- A short fixed journal that carries the outer bearing of a track sprocket.
- Held by: a 3 mm mild steel plate with a 17.3 mm hole, to which it is welded. Datum: this plate's inner face.
- Carries: the standing inner ring of a self-aligning bearing, 17 mm bore and 16 mm wide, from 5 to 21 mm inboard of the datum. The ring must slide on by hand when the plate is fitted, and needs a stop on the plate's side. The outer ring turns.
- Load: 550 N across the journal, at the bearing's middle.
- 800 a year, in mud and rain.

It has to be welded to mild steel and is lightly loaded, so S235 bar is enough; a harder carbon steel would only make the weld riskier. At the plate the load bends it with 550 × 13 = 7.2 N m, and a 17 mm section sees 15 MPa.

All its surfaces are round and share one axis, so it is turned.

The journal is 16.98 mm across and 16 mm long, a slip fit for a ring that doesn't turn, with a 1 mm chamfer to lead it in. Next comes a collar, 22 mm across and 5 mm long. It stops the inner ring on one side and seats against the plate on the other, so it also sets the depth before welding.

Behind the collar a spigot of the journal's size centres the part in the plate's hole. It comes 1 mm out at the far side, chamfered for the weld.

Bare S235 rusts in mud and rain, so the part is painted together with the plate after welding. The journal is masked, as its 0.02 mm of play leaves no room for paint, and is greased before the ring goes on.

CAD program (build123d, mm):

```python
"""Tower stub. Welded into the tower; its journal takes the inner ring of a 2203"""

from build123d import *

TRACK_X = 380
B2203 = (17, 40, 16)
HUB_OUT = 48
PAD_W = 38
PAD_X = 417
TOWER_T = 3
TOWER_X = PAD_X + PAD_W / 2
STUB_D, STUB_COLLAR_D = B2203[0] - 0.02, 22


def outline(*corners):
    """A sketch through corners (u, v), or (u, v, radius) where it is rounded."""
    with BuildSketch() as shape:
        Polygon(*[c[:2] for c in corners], align=None)
        for u, v, radius in [c for c in corners if len(c) > 2]:
            fillet(shape.vertices().sort_by_distance((u, v, 0))[0], radius)
    return shape.sketch


def turned(*corners, mode=Mode.ADD):
    """Adds the revolve about z of a half section of corners (radius, z)."""
    revolve(Plane.XZ * outline(*corners), Axis.Z, mode=mode)


STUB_COLLAR_L = TOWER_X - TOWER_T - TRACK_X - HUB_OUT

r, end = STUB_D / 2, -STUB_COLLAR_L - B2203[2]
with BuildPart() as stub:
    turned((0, end), (r - 1, end), (r, end + 1), (r, -STUB_COLLAR_L), (STUB_COLLAR_D / 2, -STUB_COLLAR_L), (STUB_COLLAR_D / 2, 0), (r, 0), (r, TOWER_T), (r - 1, TOWER_T + 1), (0, TOWER_T + 1))

result = stub.part
```
